Two front corners of a guard's 1.9 mm steel floor rest on 40 mm square legs, each held by one M12 screw from above. The sheet needs reinforcing there. The screw's axis lies 21.2 mm inside both upturned lips at one corner; at the other it is 21.2 mm from the front lip and 41.2 mm from the side lip. The lips have a 2.5 mm bend radius at their foot. A leg carries up to 1.5 kN, and a knock at its foot can bring 190 N m to this joint. 600 a year.

The thin sheet can't take a bending leg at one screw, so I weld a thick plate on top of it and let the screw clamp both. One shape should serve both corners. I put the hole 18 mm from two edges of a 100 mm square: that keeps 3 mm off the nearer lip and clear of its bend, and turning the plate by 90 degrees suits the other corner.

At 9.53 mm thick, the section through the 13.5 mm hole has a modulus of 86.5 x 9.53² / 6 = 1,309 mm³. If the whole 190 N m bent one side of it, that would be 145 MPa, against 235 for S235. No torch gets into the 3 mm slot beside a lip, so I weld only the two sides that face away from the lips, about 200 mm of edge. At the corner with the wider gap, a 30 mm high floor rib will stand 8 mm from one of these sides, so the plates must be welded in before the ribs. If the plate tips about its far side, 100 mm away, the 190 N m pull on one of these welds with 1.9 kN, which is under 20 MPa in a 1.3 mm throat. Laser cutting makes outline and hole at once.

CAD program (CadQuery, mm):

```python
"""Leg plate. It is welded into a corner of the floor, and the leg's screw goes through it."""

import cadquery as cq

PLATE_10 = 9.53
CLEAR = {3: 3.4, 4: 4.5, 5: 5.5, 6: 6.6, 8: 9, 12: 13.5, 16: 17.5}
LEG_PLATE = (100, 18)

side, edge = LEG_PLATE
result = (
    cq.Workplane("XY")
    .moveTo(side / 2 - edge, side / 2 - edge)
    .rect(side, side)
    .extrude(PLATE_10)
    .edges("|Z")
    .fillet(6)
    .faces(">Z")
    .workplane(origin=(0, 0, 0))
    .hole(CLEAR[12])
)
```
